- Socket contact in the hand-held connector of a 22 kW car charger. It joins a cable core to a 6 mm pin on the car. One design serves three phases, neutral and earth.
- Current: 32 A for hours, outdoors, from −25 to 40 °C.
- Datum: the contact's mouth.
- A bought spring band makes the contact with the pin. It is 11.8 mm long, 7.2 mm over its end rings and 0.2 mm thick, and must sit with its middle 7.5 mm behind the mouth. The pin spreads its waist from 5.6 to 6 mm.
- The contact is pushed from behind into a plastic seat, 8.94 mm in bore and 6 mm long from the mouth, against a step with a 6.5 mm hole. It must close this seat against liquid resin.
- The resin later rises to at least 43 mm behind the mouth and must cover all metal at the rear.
- The core is 6 mm² fine-stranded copper, crimped before assembly.
- 100,000 a year, five per connector.

Every feature is round about one axis, so the contact is turned from bar. Copper keeps the heating low at 32 A, and silver plating keeps the surfaces conductive outdoors.

The 6.4 mm bore clears the pin by 0.2 mm all round and is 23 mm deep, with a lead-in at the mouth. A groove 7.2 mm across and 12 mm long begins 1.5 mm inside. It traps the band with its middle at 7.5 mm and leaves 0.4 mm behind each leaf once the pin is in.

The 9 mm body is 0.06 mm larger than its seat, so it wedges there and shuts the resin out. The bore is closed at the back, which keeps resin away from the band.

The rear barrel is 5.5 mm across, with a hole 3.6 mm wide and 9 mm deep for the strands. Its ring of copper, π/4 × (5.5² − 3.6²) = 13.6 mm², is over twice the core's section. At 39 mm overall, the contact ends at least 4 mm under the resin.

The part in OpenSCAD (millimetres):

```openscad
// Power contact.

$fn = 96;

bore_d = 6.4;
depth = 23;
groove = 7.2;
band = 12;
body = 9;
length = 27;
barrel = 5.5;
wire = 3.6;

LAND = 1.5;
LEAD_IN = 0.4;
EDGE = 0.3;
BARREL_L = 12;
CRIMP_DEPTH = 9;

end = length + BARREL_L;
bore = bore_d / 2;
eps = 0.01;

// Body and crimp barrel, chamfered at both ends
module blank() {
    rotate_extrude()
        polygon([
            [0, 0],
            [body / 2 - EDGE, 0],
            [body / 2, EDGE],
            [body / 2, length],
            [barrel / 2, length],
            [barrel / 2, end - EDGE],
            [barrel / 2 - EDGE, end],
            [0, end]
        ]);
}

difference() {
    blank();

    // Socket bore and its lead-in
    translate([0, 0, -eps])
        cylinder(r = bore, h = depth + eps);
    translate([0, 0, -eps])
        cylinder(r1 = bore + LEAD_IN + eps, r2 = bore - eps, h = LEAD_IN + 2 * eps);

    // Groove for the contact band
    translate([0, 0, LAND])
        cylinder(d = groove, h = band);

    // Wire hole in the crimp barrel
    translate([0, 0, end - CRIMP_DEPTH])
        cylinder(d = wire, h = CRIMP_DEPTH + eps);
}
```
